We need 100,000 a year of the part that joins each stem of a vacuum interrupter to its contact plate. It must also make an axial magnetic field, which keeps the arc between the plates spread out. Two identical parts face each other, one per stem.

Datum: the stem's end face, z = 0, on the axis.
- Stem: 22 or 24 mm diameter, with a centring spigot 11.9 mm across reaching z = 3.95.
- Contact plate: 56 mm diameter, seated at z = 15, with a 43.9 mm spigot reaching back to z = 14. It has six radial slits, 60 degrees apart.
- Steel support: passes 3330 N from the plate to its 19.9 mm foot, at z = 4.
- Current: 1250 A continuous, 31.5 kA in a fault.
- Around it: a floating shield, 67.4 mm bore; 75 kV impulses.
- Vacuum furnace near 870 °C, then vacuum for life.

Current must circle the axis between stem and plate, so I make a cup and cut its wall into a coil. Oxygen-free copper conducts well and gives off little gas. The cup starts as a forging, because the 44 mm bore would turn about 40% of a solid disc into chips.

Six sawn slots slant at 26 degrees. Each spans about 70 degrees of the 6 mm wall, more than the 60 degree pitch, so no current can run straight up. The fingers between them are about 8 mm wide at the root, their narrowest place: 6 x 6 x 8 = 288 mm², or 4.3 A/mm². Both cups have the same hand, so their fields add.

The support stands in a 20 mm recess. Under it, a 4 mm thick ring of floor passes the force to the stem at 3330 / 198 = 17 MPa, sparing the soft fingers.

A 3 mm radius on the outer back edge limits the field towards the shield.

The model, in build123d:

```python
"""Contact cup."""

from build123d import *

CONTACT_D, CUP_BORE, CUP_H, CUP_FLOOR = 56, 44, 15, 5
CUP_BEVEL, CUP_DROP, CUP_R = 15, 2, 3
SLOTS, SLOT_W, SLOT_ANGLE, SLOT_Z, SLOT_FLOOR = 6, 1.4, 26, 13, 11
SPIGOT_D = 12
RECESS = 1
SUPPORT_D = 20
CUP_DEPTH = CUP_H - CUP_FLOOR
OUTWARD = (Align.MIN, Align.CENTER)


def rings(part, d, z):
    """The round edges of that diameter at that height."""
    circles = part.edges().filter_by(GeomType.CIRCLE)
    return [e for e in circles if abs(e.radius - d / 2) < 0.01 and abs(e.arc_center.Z - z) < 0.01]


def bevelled_disc(h, bevel, drop, r):
    """A disc of the contacts' diameter on z = 0, its upper rim bevelled and rounded."""
    rim = CONTACT_D / 2
    with BuildPart() as disc:
        with BuildSketch(Plane.XZ):
            Polygon((0, 0), (rim, 0), (rim, h - drop), (rim - bevel, h), (0, h), align=None)
        revolve(axis=Axis.Z)
        fillet(rings(disc, CONTACT_D, h - drop), r)
    return disc.part


with BuildPart() as cup:
    with Locations(Pos(Z=CUP_H) * Rot(X=180)):
        add(bevelled_disc(CUP_H, CUP_BEVEL, CUP_DROP, CUP_R))
    with Locations((0, 0, CUP_H)):
        CounterBoreHole(SPIGOT_D / 2, CUP_BORE / 2, CUP_DEPTH)
        Hole(SUPPORT_D / 2, CUP_DEPTH + RECESS)
    # The fingers between the slanted slots are a coil, whose axial field keeps the arc diffuse.
    with PolarLocations(SLOT_FLOOR, SLOTS), Locations(Pos(Z=SLOT_Z) * Rot(X=SLOT_ANGLE)):
        Box(CONTACT_D, 2 * CONTACT_D, SLOT_W, align=(*OUTWARD, Align.CENTER), mode=Mode.SUBTRACT)

result = cup.part
```
